Inside a servo motor's rear cover, the encoder lead passes over a plastic base on its way to the circuit board. This clamp holds it there, so that a tug on the lead never reaches the solder joints.
Datum: axis of the lead.
- Lead: 5.6 mm jacket inside a rubber sleeve, 7.8 mm over both when free. The rubber must not be cut.
- Base: a round cradle under the lead, 3.4 mm in radius and 2 mm long. On both sides is a post, about 6 mm across, for an M2.5 screw, 8.2 mm from the lead's axis. The post tops lie 1.8 mm below the axis.
- The grip should not depend on how hard the screws are tightened.
- The space is dry and reaches 80 °C.
- 30,000 a year.

The grip comes from shape. A saddle with a 3.4 mm inside radius closes over the cradle to a hole 6.8 mm high, which squeezes the 7.8 mm sleeve by 1 mm. The feet land flat on the posts, so extra screw torque adds nothing to the squeeze.

I pierce and blank it from 1 mm galvanised strip and form it over a mandrel, with the burr of the outline facing away from the lead. The saddle's edges press into the sleeve, and a burr on the inside could cut the rubber. Steel keeps its shape at 80 °C, where a plastic strap would slowly relax. The bare cut edges are acceptable in a dry space.

The legs drop at 75° and turn out into the feet with a 1 mm inside radius, equal to the thickness, which this soft steel bends without cracking. The clamp is 6.4 mm wide, which spreads the grip along the sleeve, and its rounded ends follow the posts. The 2.8 mm holes give the M2.5 screws some play.

CAD program (CadQuery, mm):

```python
"""Lead clamp. A saddle over the encoder lead, which lies along y."""

import math

import cadquery as cq

POST_D = 6.4
M25_HOLE = 2.8
CLAMP_XY = (8.2, 28.5)
CLAMP_T = 1
CLAMP_R = 3.4
CLAMP_LEG = 1.2
CLAMP_ANGLE = 75
SIN, COS = math.sin(math.radians(CLAMP_ANGLE)), math.cos(math.radians(CLAMP_ANGLE))
CLAMP_HEEL = (
    (CLAMP_R + 2 * CLAMP_T) * SIN + CLAMP_LEG * COS,
    (CLAMP_R + 2 * CLAMP_T) * COS - CLAMP_LEG * SIN - 2 * CLAMP_T,
)  # where a foot begins
CROWN_R = CLAMP_R + CLAMP_T

saddle = (
    cq.Workplane("XZ")
    .moveTo(0, CLAMP_R)
    .radiusArc((CLAMP_R * SIN, CLAMP_R * COS), CLAMP_R)
    .polarLine(CLAMP_LEG, -CLAMP_ANGLE)
    .radiusArc(CLAMP_HEEL, -2 * CLAMP_T)
    .hLineTo(CLAMP_XY[0] + POST_D)
    .vLine(CLAMP_T)
    .hLineTo(CLAMP_HEEL[0])
    .radiusArc((CROWN_R * SIN + CLAMP_LEG * COS, CROWN_R * COS - CLAMP_LEG * SIN), CLAMP_T)
    .polarLine(CLAMP_LEG, 180 - CLAMP_ANGLE)
    .radiusArc((0, CROWN_R), -CROWN_R)
    .close()
    .extrude(POST_D, both=True)
    .mirror("YZ", union=True)
)

outline = (
    cq.Workplane("XY")
    .slot2D(2 * CLAMP_XY[0] + POST_D, POST_D)
    .pushPoints([(-CLAMP_XY[0], 0), (CLAMP_XY[0], 0)])
    .circle(M25_HOLE / 2)
    .extrude(POST_D, both=True)
)

result = saddle.intersect(outline)
```
